- One of three equal legs, 120° apart, that hold up the post of a levelling jack under a heavy machine.
- Datum: the post's axis at floor level. The post is a steel tube, 48.3 mm across, from 125 to 380 mm above the floor.
- The load bears on the jack's tip, 483 mm up. The jack must stand a sideways push of a quarter of its load there, in any direction.
- At the point of tipping, one leg may carry the whole 2.4 kN at its toe.
- Room: a radius of 300 mm around the post.
- Workshop floors, not quite flat.
- 360 a year.

The sideways push sets the reach. With toes at radius 250, the tipping edge between two of them is 250 x cos 60° = 125 from the axis, and 125 / 483 = 0.26 of the load.

A flat profile does the whole job, so the leg is laser-cut from 8 mm S235, which needs no tooling, then welded to the post and painted.

It meets the post over 115 mm of height, from 135 to 250, for a long weld. From there it slopes down to a toe that touches the floor only between radius 160 and 250. The middle stays clear of the floor, so a bump under the post cannot lift the jack.

The sloping part is about 75 wide near the post. There, 2.4 kN x 197 mm on 8 x 75² / 6 mm³ gives 63 MPa in bending, about a quarter of the steel's yield.

CAD program (CadQuery, mm):

```python
"""Jack leg. Lies flat: x is the distance from the post's axis, y the height above the floor."""

import cadquery as cq

POST_D = 48.3
LEG_ROOT_Z, LEG_ANKLE = (135, 250), (170, 80)
LEG_T, LEG_TOE_R, LEG_TOE_H = 8, (160, 250), 30
LEG_OUTLINE = [(LEG_TOE_R[0], 0), (LEG_TOE_R[1], 0), (LEG_TOE_R[1], LEG_TOE_H), LEG_ANKLE, (POST_D / 2, LEG_ROOT_Z[1]), (POST_D / 2, LEG_ROOT_Z[0])]

leg = cq.Workplane("XY").polyline(LEG_OUTLINE).close().extrude(LEG_T / 2, both=True)

result = leg
```
